We need the short members of the two rectangular rings that join our cabinet's welded base and roof to its screwed-on walls. Each ring is 3340 × 1850 mm outside, and this member forms the 1850 mm side. You also set the section for the long sides, which meet it at the corners.

The ring fills a 30 mm high gap and sits on 50 mm square corner tubes. The end wall's bottom rail, 30 mm deep and flush outside, is held by M6 screws 680 mm either side of the middle and 15 mm behind the outer face. The roof uses the same member upside down.

At worst, two wall uprights press down with 600 N each, 365 mm either side of the middle. The ring is supported at the middle and at the corners. It stands in a cleanroom and is wiped with alcohol. We need 120 a year.

This is a straight member with two threaded holes, so I saw it from S235 rectangular tube, drill it, weld it into its ring and powder coat the whole frame.

The gap sets the height at 30 mm. I make it 50 mm deep so that it covers the corner tubes fully. The long sides take the same 50 × 30 × 3 mm tube, so that the corner joints match. The ends are mitred at 45° across that depth, which closes the tube ends and leaves no open mouth to collect dust.

The wall is 3 mm, so an M6 thread gets three full turns without a nut or insert. The two threads are in the top wall only, 680 mm either side of the middle and 15 mm from the outer face.

For strength, 600 N at 365 mm on a 900 mm span gives 600 × 365 × 535 / 900 = 130 N·m. With a section modulus of about 4100 mm³ that is 32 MPa, far below yield. The part is symmetrical end to end, so it also works turned over under the roof.

The model, in OpenSCAD:

```openscad
// End ring.

$fn = 96;

eps = 0.01;

DEPTH = 1850;
CORNER = 50;
BAR = 30;
RING_TUBE = [BAR, CORNER, 3];  // height, depth, wall
END_TIES = [-680, 680];

// A hole straight down from z = top.
module drill(diameter, top, depth) {
    translate([0, 0, top - depth - eps])
        cylinder(d = diameter, h = depth + 2 * eps);
}

module tube(width, depth, wall, length) {
    linear_extrude(length)
        difference() {
            offset(r = wall)
                square([width - 2 * wall, depth - 2 * wall], center = true);
            square([width - 2 * wall, depth - 2 * wall], center = true);
        }
}

// A tube along x that lies on z = 0 with its outer face at y = 0.
module lying(section, length, mitred = false) {
    height = section[0];
    depth = section[1];
    wall = section[2];

    difference() {
        translate([-length / 2, depth / 2, height / 2])
            rotate([90, 0, 90])
                tube(depth, height, wall, length);

        if (mitred)
            for (side = [-1, 1])
                translate([side * length / 2, 0, -eps])
                    linear_extrude(height + 2 * eps)
                        polygon([
                            [side, -1],
                            [side, depth + 1],
                            [-side * (depth + 1), depth + 1]
                        ]);
    }
}

// The ring that a wall is screwed to; the roof has the same one upside down.
module tie_ring(length, ties) {
    difference() {
        lying(RING_TUBE, length, mitred = true);
        for (x = ties)
            translate([x, BAR / 2, 0])
                drill(6, BAR, RING_TUBE[2]);
    }
}

tie_ring(DEPTH, END_TIES);
```
